This is the outer side plate of a rubber-belt crawler, 40 a year for left and right, working in wet cement paste at least 8 mm above the floor. From the crawler's middle (x forward) and the floor (y up), in mm, it holds a drive-bearing housing with a 40 spigot and four M6 on a 72 circle at (−135, 76); an idler axle's M10 bolt, sliding from x 130 to 144 at y 76, with its tensioner's M5 screws at (87, 64) and (87, 88); roller axles by M6 at x 0, ±33 and ±66, y 22.3, and at (±80, 228); and tie bars by M8 at (±48, 203) and (82, 162). A motor's 50 mm end reaches 1.5 mm into the plate's space at (0, 104.5) and must stay accessible under a cover with four M4 on a 98 circle; belt pull puts 600 N on the housing.

Nearly everything here is a hole in one plane, so the part is a flat 6.35 mm plate of 6061-T6, laser-cut. Only the 40 mm pilot is bored afterwards, because it locates the drive shaft, and the M4 and M5 threads are tapped in a jig. All features go right through, so the same plate fits left and right. Wet cement paste is alkaline enough to eat bare aluminium, so the plate gets about 0.1 mm of epoxy paint on its faces and cut edges, put on after boring and tapping, with only the pilot and the threads masked. The edges are broken first, because paint draws thin on a sharp one. Sealant on the housing's spigot and on the M4 and M5 screws covers the bare metal that the masks leave. The paint narrows the clearance holes and the slot by 0.2 mm, and their screws still pass: the M6 holes go from 6.6 to 6.4 mm.

At 600 N the pilot's edge sees 600 / (40 × 6.35) = 2.4 MPa. The thickness serves the threads: M5 gets more than its own diameter.

The outline is a taut line round the fixings: 54 mm radius at the two wheels, 18 mm at the top rollers and 10 mm at the road rollers. That keeps the lower edge 12.3 mm above the floor and still leaves 6.7 mm of metal under the road rollers' holes. An 86 mm port leaves 18 mm all round the motor's end. The idler's hole is a slot 11 mm wide with 14 mm of travel.

The model, in OpenSCAD:

```openscad
// Outer plate. Drawn without its 0.1 of epoxy paint, which leaves only the pilot and the threads bare.

$fn = 192;

PLATE = 6.35;
CLEAR_M6 = 6.6;
CLEAR_M8 = 9;
CLEAR_M10 = 11;
BELT_T = 8;
NOTCHES = 22;
LUG_PITCH = 20;
BELT_CORD = 2;
WHEEL_D = NOTCHES * LUG_PITCH / PI - 2 * BELT_CORD;  // the rim lies inside the pitch circle by the cords' depth
WHEEL_V = 135;
WHEEL_Z = BELT_T + WHEEL_D / 2;
ROAD_D = 28.575;
ROAD_V = [for (k = [-2:2]) 33 * k];
ROAD_Z = BELT_T + ROAD_D / 2;
TOP_V = 80;
TOP_Z = 228;
ROLLERS = concat([for (v = ROAD_V) [v, ROAD_Z]], [[-TOP_V, TOP_Z], [TOP_V, TOP_Z]]);
HUB_SPIGOT = 40;
HUB_PCD = 72;
CHAIN_PITCH = 9.525;
CHAIN_LINKS = 50;
MOTOR_SPROCKET = 19;
WHEEL_SPROCKET = 23;
CHAIN_FREE = CHAIN_LINKS - (MOTOR_SPROCKET + WHEEL_SPROCKET) / 2;
CHAIN_SPAN = CHAIN_PITCH / 4 * (CHAIN_FREE + sqrt(pow(CHAIN_FREE, 2) - 2 * pow((WHEEL_SPROCKET - MOTOR_SPROCKET) / PI, 2)));  // centres of a new chain
GEARMOTOR_Z = WHEEL_Z + sqrt(pow(CHAIN_SPAN, 2) - pow(WHEEL_V, 2));
PORT_D = 86;
PORT_PCD = 98;
TENSION_TRAVEL = [-5, 9];
JACK_V = 87;
JACK_SCREWS = [-12, 12];
HANGER_V = 48;
HANGER_Z = 203;
TIE_AT = [82, 162];  // a third hanger bar ties the side plates over the idler

function circle_of(pcd, count = 4, start = 45, centre = [0, 0]) =
    [for (k = [0:count - 1])
        let (a = start + 360 * k / count)
        centre + pcd / 2 * [cos(a), sin(a)]];

// Round holes, to be subtracted from a face.
module holes(d, points) {
    for (p = points)
        translate(p) circle(d = d);
}

// The face inside a taut band round wheels [x, y, radius].
module wrapped(wheels) {
    hull()
        for (w = wheels)
            translate([w[0], w[1]]) circle(r = w[2]);
}

HUB_SCREWS = circle_of(HUB_PCD, centre = [-WHEEL_V, WHEEL_Z]);
PORT_SCREWS = circle_of(PORT_PCD, centre = [0, GEARMOTOR_Z]);

// The outline and every hole but the port and its cover's screw holes; x is forward, y the height above the floor.
module side_plate_face() {
    rim = [
        [-WHEEL_V, WHEEL_Z, 54],
        [ROAD_V[0], ROAD_Z, 10],
        [ROAD_V[len(ROAD_V) - 1], ROAD_Z, 10],
        [WHEEL_V, WHEEL_Z, 54],
        [TOP_V, TOP_Z, 18],
        [-TOP_V, TOP_Z, 18]
    ];
    difference() {
        wrapped(rim);
        holes(HUB_SPIGOT, [[-WHEEL_V, WHEEL_Z]]);
        holes(CLEAR_M6, concat(HUB_SCREWS, ROLLERS));
        holes(CLEAR_M8, [[-HANGER_V, HANGER_Z], [HANGER_V, HANGER_Z], TIE_AT]);
        holes(5, [for (z = JACK_SCREWS) [JACK_V, WHEEL_Z + z]]);
        hull()
            holes(CLEAR_M10, [for (t = TENSION_TRAVEL) [WHEEL_V + t, WHEEL_Z]]);
    }
}

linear_extrude(height = PLATE, center = true)
    difference() {
        side_plate_face();
        holes(PORT_D, [[0, GEARMOTOR_Z]]);
        holes(4, PORT_SCREWS);
    }
```
